Three draw latches close each guitar case, and this part anchors the lever of one to the lower shell's 2.3 mm plastic front wall: 60,000 a year, plated or otherwise safe in rain. Measured down the wall from the parting line and out from its face, the lever (19.6 mm wide) turns on a 3 mm pin 22 down and 6 out, and pulls on it towards the lid with up to 300 N; open, it must stop square to the wall, with its back 5.6 mm from the pin on the lid's side. Shut, it must stop when the ends of its 2.2 mm wire loop are 30 down and 5.3 out; the loop's legs, 36 mm apart, then pass about 4 mm above the wall, and a metal rim stands 1.2 mm proud of the wall down to 10.5 mm.

At 60,000 a year this is progressive-die work: 1.2 mm DC01 steel, bent to a hat section and chromed. The cheeks are 19.6 mm apart inside, so they guide the lever, and each carries 150 N on the 3 mm pin: 150 / (1.2 x 3) = 42 MPa.

The edges do the stopping. The roof ends 16.4 mm down, exactly where the open lever's back arrives. Beyond the pin the cheeks drop to 4.2 mm high, and the loop's ends land there when their centres are 5.3 mm out.

Near the rim the cheeks are cut back to 3 mm off the wall, which clears the metal by 1.8 mm. The ears start at 12 mm, below the rim.

Two 4 mm rivets, 35 mm apart and 28 mm down, hold the ears. Their heads stand 1.2 + 2.4 = 3.6 mm high and pass under the loop's legs. The holes keep over 3 mm from the bends, so they stay round.

The part in CadQuery (millimetres):

```python
"""Latch bracket."""

from math import cos, radians, sin
import cadquery as cq

T, BEND_R = 1.2, 0.8
ROOT = T + BEND_R
HOLE_D = 4.2
PIN_HOLE = 3.2
BRACKET_W, BRACKET_H, BRACKET_TOP = 22, 12, 1
EAR_TOP, EAR_END, EAR_SPAN, EAR_PITCH, EAR_DEEP = 12, 40, 48, 35, 28
PIVOT_DEEP, PIVOT_OUT, CRANK = 22, 6, 8
LEVER_BACK = 5.6
THROW = 95
WIRE = 2.2


def outline(corners):
    """A sketch from (x, y, corner radius)."""
    points = [(x, y) for x, y, r in corners]
    shape = cq.Sketch().polygon(points + points[:1])
    for x, y, r in corners:
        if r:
            shape = shape.vertices(cq.selectors.NearestToPointSelector((x, y, 0))).fillet(r).reset()
    return shape


def hat(width, height, span):
    """The section of a strip bent to a roof, two cheeks and two ears."""
    a, b = span / 2, width / 2
    right = [
        (b - T, height - T, BEND_R),
        (b - T, 0, ROOT),
        (a, 0, 0),
        (a, T, 0),
        (b, T, BEND_R),
        (b, height, ROOT),
    ]
    return outline(right + [(-x, z, r) for x, z, r in right[::-1]])


SHUT = (PIVOT_DEEP + CRANK * sin(radians(THROW)), PIVOT_OUT + CRANK * cos(radians(THROW)))
LEDGE = SHUT[1] - WIRE / 2  # the loop's ends land here and stop the lever
ROOF_END = PIVOT_DEEP - LEVER_BACK  # the lever's back meets this edge when open
CHEEK = BRACKET_H - ROOT - 0.5
BRACKET_NEAR = [(BRACKET_TOP, ROOT + 1, 1), (EAR_TOP, ROOT + 1, 0.5)]  # a cheek's edges as (deep, out, radius); this one clears the metal rim
BRACKET_FAR = [(ROOF_END, CHEEK, 0), (PIVOT_DEEP + 4, CHEEK, 3), (PIVOT_DEEP + 4, LEDGE, 0.5), (EAR_END, LEDGE, 1)]

side = BRACKET_NEAR + [(EAR_TOP, -1, 0), (EAR_END, -1, 0)] + BRACKET_FAR[::-1] + [(ROOF_END, BRACKET_H, 0), (BRACKET_TOP, BRACKET_H, 0)]
profile = cq.Workplane("YZ").placeSketch(outline([(-d, z, r) for d, z, r in side])).extrude(EAR_SPAN, both=True)
ear_holes = (
    cq.Workplane("XY")
    .pushPoints([(s * EAR_PITCH / 2, -EAR_DEEP) for s in (-1, 1)])
    .circle(HOLE_D / 2)
    .extrude(T)
)
pivot_hole = (
    cq.Workplane("YZ")
    .center(-PIVOT_DEEP, PIVOT_OUT)
    .circle(PIN_HOLE / 2)
    .extrude(BRACKET_W, both=True)
)

bracket = (
    cq.Workplane("XZ")
    .placeSketch(hat(BRACKET_W, BRACKET_H, EAR_SPAN))
    .extrude(EAR_END)
    .intersect(profile)
    .edges("|Z and (<X or >X)")
    .fillet(10)
    .cut(ear_holes)
    .cut(pivot_hole)
)

result = bracket
```
